This plate is the floor of a six-armed drone's body. Datum: its centre, x toward one arm.
- Six arm hinges stand on it, 105 mm out, every 60° from x. Each has M3 threads 12 mm, and 2.5 mm dowels 7.8 mm, either side of its centreline. The plate may not pass their outer faces, 110 mm out.
- Folding arms swing a spur, 9 mm wide, through the plate, up to 12 mm from a pivot 115 mm out.
- Legs bolt beneath by M3 at x = ±73 and ±83, y = ±16. Each brings 66 N upward, 85 mm outboard of x = ±75.
- Power board: three M3 on a 36 mm radius, the first on x.
- A battery socket, 44 x 16 mm end-on, passes down near (20, 27); its M3 screws sit at (29.3, 54) and (47.8, 22).
- The camera gimbal's leads pass at (-50, 0).
- Speed controllers, 38 x 24 mm, lie 68 mm out between the arms.
- 200 a year.

Landing sets the thickness. Each leg brings 66 N x 85 mm = 5.6 N m, which bends the plate inward of the leg. The weakest line runs through the inner leg screws, where about 104 mm of width is left between the hollow sides. At 3 mm that gives 36 MPa; at 2 mm it would be 80 MPa, too much for phenolic laminate that is also full of holes. So the plate is 3 mm.

The outline is a star with a tip for each hinge, ending 0.4 mm inside the hinge's outer face. Between the tips the sides stand 91 mm out, which leaves a floor under the speed controllers. A notch 10 mm wide at each tip clears the 9 mm spur. The socket's slot is 18 x 48 mm, so the socket goes through with its leads already soldered.

Everything is a through-cut, so one routing program makes the piece. Dowel holes are 2.52 mm and aim the arms; the 3.3 mm screw holes only clamp.

CAD program (CadQuery, mm):

```python
"""Bottom plate."""

from math import cos, hypot, radians, sin
import cadquery as cq

CLEAR = {2: 2.3, 2.5: 2.8, 3: 3.3}
PIN_FIT = 2.52
BASE_T = 3
LEG_X = 75
LEG_SCREWS = [(x, y) for x in (-2, 8) for y in (-16, 16)]
ARMS = 6
BLOCK_R = 105
BLOCK_T = 10
BLOCK_SCREW = 12
BLOCK_DOWEL = 7.8
SIDE_R, SIDE_HALF, TIP_HALF, TIP_SETBACK = 91, 30, 16, 0.4
FLOOR_HOLE, FLOOR_HOLE_D = (-50, 0), 10  # for the gimbal's leads
PIVOT_X = 10
SPUR_W = 9
SPUR_REACH = 12
SPUR_PLAY = 0.5
POWER_HOLE_R = 36
FEED_AT = (16, 25)
FEED_ANGLE = 30
FEED_SLOT = (18, 48)
FEED_SLOT_X = 5
MAIN_SCREWS = 37
MAIN_EAR_X = 26


def turned(x, y, angle):
    return x * cos(radians(angle)) - y * sin(radians(angle)), x * sin(radians(angle)) + y * cos(radians(angle))


BLOCK_HOLES = [turned(BLOCK_R, s * BLOCK_SCREW, 60 * k) for k in range(ARMS) for s in (1, -1)]
LEG_HOLES = [(s * (LEG_X + x), s * y) for s in (1, -1) for x, y in LEG_SCREWS]
POWER_POSTS = [turned(POWER_HOLE_R, 0, 120 * k) for k in range(3)]
BLOCK_DOWELS = [turned(BLOCK_R, s * BLOCK_DOWEL, 60 * k) for k in range(ARMS) for s in (1, -1)]
FEED = cq.Workplane("XY", origin=(*FEED_AT, 0)).transformed(rotate=(0, 0, FEED_ANGLE))


def star():
    """Outline: a tip for each hinge, hollow sides between."""
    tip = BLOCK_R + BLOCK_T / 2 - TIP_SETBACK
    points = [p for k in range(ARMS) for p in (turned(tip, -TIP_HALF, 60 * k), turned(tip, TIP_HALF, 60 * k),
                                               turned(SIDE_R, -SIDE_HALF, 60 * k + 30), turned(SIDE_R, SIDE_HALF, 60 * k + 30))]
    return (
        cq.Workplane("XY")
        .polyline(points).close()
        .extrude(BASE_T)
        .edges("|Z").filter(lambda e: hypot(e.Center().x, e.Center().y) < BLOCK_R).fillet(20)
        .edges("|Z").filter(lambda e: hypot(e.Center().x, e.Center().y) > tip).fillet(2)
    )


# room for the folded arms' spurs
spurs = (
    cq.Workplane("XY")
    .polarArray(BLOCK_R + PIVOT_X, 0, 360, ARMS)
    .rect(2 * (SPUR_REACH + 2 * SPUR_PLAY), SPUR_W + 2 * SPUR_PLAY)
    .extrude(BASE_T)
    .edges("|Z").fillet(1.6)
)

# the battery socket passes through, soldered to its board
feed_slot = FEED.moveTo(FEED_SLOT_X, 0).rect(*FEED_SLOT).extrude(BASE_T).edges("|Z").fillet(4)
feed_screws = (
    FEED.pushPoints([(MAIN_EAR_X, s * MAIN_SCREWS / 2) for s in (1, -1)])
    .circle(CLEAR[3] / 2)
    .extrude(BASE_T)
)

plate = star().cut(spurs).cut(feed_slot).cut(feed_screws)
plate = (
    plate.faces(">Z").workplane(origin=(0, 0, 0))
    .pushPoints(BLOCK_HOLES + LEG_HOLES + POWER_POSTS).hole(CLEAR[3])
    .faces(">Z").workplane(origin=(0, 0, 0))
    .pushPoints(BLOCK_DOWELS).hole(PIN_FIT)
    .faces(">Z").workplane(origin=(0, 0, 0))
    .pushPoints([FLOOR_HOLE]).hole(FLOOR_HOLE_D)
)

result = plate
```
